- Outer wall of the ring-shaped trough in which a robot's energy chain rolls. Datum: the swivel axis, on top of the trough's floor; 0° is the back.
- Floor: a 3 mm steel ring, radius 104 to 166.
- Chain: 43 mm thick, centred on radius 136; its end brackets reach radius 159. The upper run lies from 180 to 224 mm high.
- A shelf of 1.5 mm steel joins the wall at 175 to 177 mm, from −20° to 78°.
- Six cables pass outward through the wall near the floor, round −8°, with sockets up to 63.5 mm square.
- A grease drain pipe passes at 60°, 127 mm high.
- Outside, a cast lug comes in to radius 168. The sleeve of a stop pin, which turns with the robot, sweeps round at 194 to 219 mm high and comes in to radius 165.5. Moving cables cross over the wall from about 220 mm up.
- Light loads: the chain's side rub, and its upper run on the shelf. Damp air. 300 a year.

The wall steers a chain and helps to carry a light shelf, so thin sheet will do once it is rolled into a closed ring. I cut the strip and its openings flat by laser from 1.52 mm DC01, then roll it and weld the seam. Mild steel also welds readily to the floor and shelf. Zinc plating follows when the trough is complete.

The inside radius is 161.5 mm. That leaves 2.5 mm beside the end brackets and 4 beside the chain. The outside comes to 163 mm, 5 clear of the lug but only 2.5 clear of the stop's sleeve, which sweeps past the top 12 mm of the wall.

The wall is 206 mm high. It covers the lower 26 mm of the chain's upper run and stays about 14 mm below the cables that cross it.

A window from −28° to 12°, 90 mm high, is about 113 mm long on the arc and passes the largest socket. A 30 mm hole at 60° lets the drain pipe through.

The part in FreeCAD (millimetres):

```python
"""Outer guide."""

import math
import FreeCAD as App
import Part
from FreeCAD import Vector

SHEET = 3.04

RV80_SEAT = 48  # the flange's face, from the carrier's face
RV80_LENGTH = 74
CARRIER_AT = 64
DRAIN_ANGLE = 60
GUIDE_R = (105, 161.5)
GUIDE_T = 1.52
TROUGH_Z = (31, 240)
GUIDE_WINDOW, GUIDE_PORT = ((-28, 12), 90), 30  # for the cables and their sockets: angles, height; for the drain pipe of J1
J1_MOTOR_Z = 300
Z = Vector(0, 0, 1)

PEDESTAL_TOP = J1_MOTOR_Z - CARRIER_AT - RV80_SEAT


def radial(angle):
    return Vector(math.cos(math.radians(angle)), math.sin(math.radians(angle)), 0)


GREASE_FLOOR = PEDESTAL_TOP - (RV80_LENGTH - RV80_SEAT) - 6
DRAIN_Z = GREASE_FLOOR + 5


def sector(r, angles, height):
    """A part of a disc, standing on z = 0."""
    wedge = Part.makeCylinder(r, height, Vector(0, 0, 0), Z, angles[1] - angles[0])
    return wedge.rotated(Vector(0, 0, 0), Z, angles[0])


GUIDE_H, GUIDE_PORT_Z = TROUGH_Z[1] - TROUGH_Z[0] - SHEET, DRAIN_Z - TROUGH_Z[0] - SHEET


def chain_guide(r, window=None):
    """A rolled and seam-welded wall of the trough, standing on z = 0."""
    part = Part.makeCylinder(r + GUIDE_T, GUIDE_H)
    part = part.cut(Part.makeCylinder(r, GUIDE_H))
    part = part.cut(Part.makeCylinder(GUIDE_PORT / 2, 2 * r, Vector(0, 0, GUIDE_PORT_Z), radial(DRAIN_ANGLE)))
    if window:
        part = part.cut(sector(r + 2 * GUIDE_T, window[0], window[1]))
    return part.removeSplitter()


result = chain_guide(GUIDE_R[1], GUIDE_WINDOW)
Part.show(result)
```
